Each wheel of our small tracked robot is a pair of equal discs held apart by three spacers. With ten wheels that is 20 discs per robot, 60,000 a year.

From the wheel's axis:

- A flanged ball bearing in each disc: 7 mm outside, 2.5 mm wide including a flange of 8.2 x 0.6 mm. The flange lies on the disc's outer side; nothing may stick out on the inner side.
- Three M3 screws, equally spaced on a 17 mm circle, heads 5.5 mm.
- The track's rolling surface is 19 mm from the axis.

Across the track, the disc has a strip from 8.4 to 11 mm from the track's centre line; guide horns run just inside it, and the spacers put the disc's inner face at 8.5 mm.

One disc may have to carry the wheel's full 31 N. The robot has a tight mass limit. Indoor floors with grit.

60,000 flat discs a year call for a progressive die. I use 2 mm 5052-H32: it fits the 2.6 mm strip, and the bearing's 1.9 mm body behind the flange stays inside its thickness.

The disc is 38 mm across, as the track's rolling surface demands. A punched hole isn't true enough for a bearing, so the seat is punched small and reamed to 6.99 mm, a light press on the 7 mm ring. The seat is masked during anodising so that the coating doesn't shrink it.

Three 3.2 mm holes take the spacer screws. Their heads start 5.75 mm from the axis, clear of the bearing's flange at 4.1 mm.

To save mass, three curved windows are pierced between the screws. They taper from 5 to 3 mm and stop at 13.8 mm radius, so a solid rim 5.2 mm deep runs on the track.

The model, in CadQuery:

```python
"""Wheel disc."""

from math import cos, radians, sin
import cadquery as cq

SHEET = 2
M3_HOLE = 3.2
WHEEL_D = 38
WHEEL_PCD = 17
VENT_OUTER_R, VENT_WIDE, VENT_NARROW, VENT_FROM, VENT_TO = 13.8, 5, 3, 38, 100
BEARING_D = 7
BEARING_SEAT = BEARING_D - 0.01


def polar(r, angle):
    return r * cos(radians(angle)), r * sin(radians(angle))


wide, narrow, middle = VENT_OUTER_R - VENT_WIDE, VENT_OUTER_R - VENT_NARROW, (VENT_FROM + VENT_TO) / 2
head_x, head_y = polar((VENT_OUTER_R + wide) / 2, VENT_FROM)
bulge_x, bulge_y = polar(VENT_WIDE / 2, VENT_FROM - 90)
vent = (
    cq.Workplane("XY")
    .moveTo(*polar(VENT_OUTER_R, VENT_FROM))
    .threePointArc(polar(VENT_OUTER_R, middle), polar(VENT_OUTER_R, VENT_TO))
    .tangentArcPoint(polar(narrow, VENT_TO), relative=False)
    .threePointArc(polar((wide + narrow) / 2, middle), polar(wide, VENT_FROM))
    .threePointArc((head_x + bulge_x, head_y + bulge_y), polar(VENT_OUTER_R, VENT_FROM))
    .close()
    .extrude(SHEET)
)

result = (
    cq.Workplane("XY")
    .circle(WHEEL_D / 2)
    .circle(BEARING_SEAT / 2)  # press seat of an MF74ZZ bearing
    .polarArray(WHEEL_PCD / 2, 0, 360, 3)
    .circle(M3_HOLE / 2)
    .extrude(SHEET)
)
for angle in (0, 120, 240):
    result = result.cut(vent.rotate((0, 0, 0), (0, 0, 1), angle))
```
